- Cools one power device in a television; four per set, 800,000 a year.
- Datum: the device's mounting face, on its centreline, at the circuit board's top.
- Device: TO-220 outline, 10 mm wide, tab 2.7 thick, fixed by a 3×12 tapping screw 19 above the board.
- Board, 1.6 thick: two 3×12 tapping screws from below, 15 to each side and 4 behind the mounting face.
- Heat: up to 5 W, into still air at 50 °C; mounting face below 125 °C.
- Room above the board: 51 mm.

In still air the fins must stand upright, so the section is extruded vertically: aluminium 6063-T6, sawn to 45 mm, then drilled once and tumbled.

A 4 mm base, 42 mm wide, spreads the heat to six fins, 16 mm deep overall. They stand at a pitch of 8 mm, which leaves 6 mm for air. The surface is about 0.010 m². At an assumed 8 W/m²K that gives 12 K/W, so 5 W brings the face to about 110 °C, still to be measured.

The two board screws cut into open ports that are part of the section, so they need no drilling. The ports have a 2.4 mm bore. Each screw enters 10.4 mm and, less its 2.4 mm point, holds over 8 mm.

An even number of fins leaves a gap on the centreline. The device's screw passes the base there and ends between fins.

The part in CadQuery (millimetres):

```python
"""Heat sink."""

import cadquery as cq

PILOT = 2.4  # for a 3 mm tapping screw
SINK_W = 42
SINK_D = 16
SINK_H = 45
SINK_BASE = 4
SINK_PORT = 15
TAB_H = 19


def sink_body():
    """Flat toward -y for the device; six fins and two open screw ports."""
    ports = [(-SINK_PORT, SINK_BASE), (SINK_PORT, SINK_BASE)]
    slots = [(x, y + 3 / 2) for x, y in ports]
    return (
        cq.Workplane("XY")
        .box(SINK_W, SINK_BASE, SINK_H, centered=(True, False, False))
        .rarray((SINK_W - 2) / 5, 1, 6, 1)
        .box(2, SINK_D, SINK_H, centered=(True, False, False))
        .pushPoints(ports)
        .rect(10, 6)
        .extrude(SINK_H)
        .pushPoints(ports)
        .circle(PILOT / 2)
        .cutBlind(SINK_H)
        .pushPoints(slots)
        .rect(1.2, 3)
        .cutBlind(SINK_H)
    )


pilot_hole = (
    cq.Workplane("XZ").center(0, TAB_H).circle(PILOT / 2).extrude(-SINK_BASE)
)
sink = sink_body().cut(pilot_hole)

result = sink
```
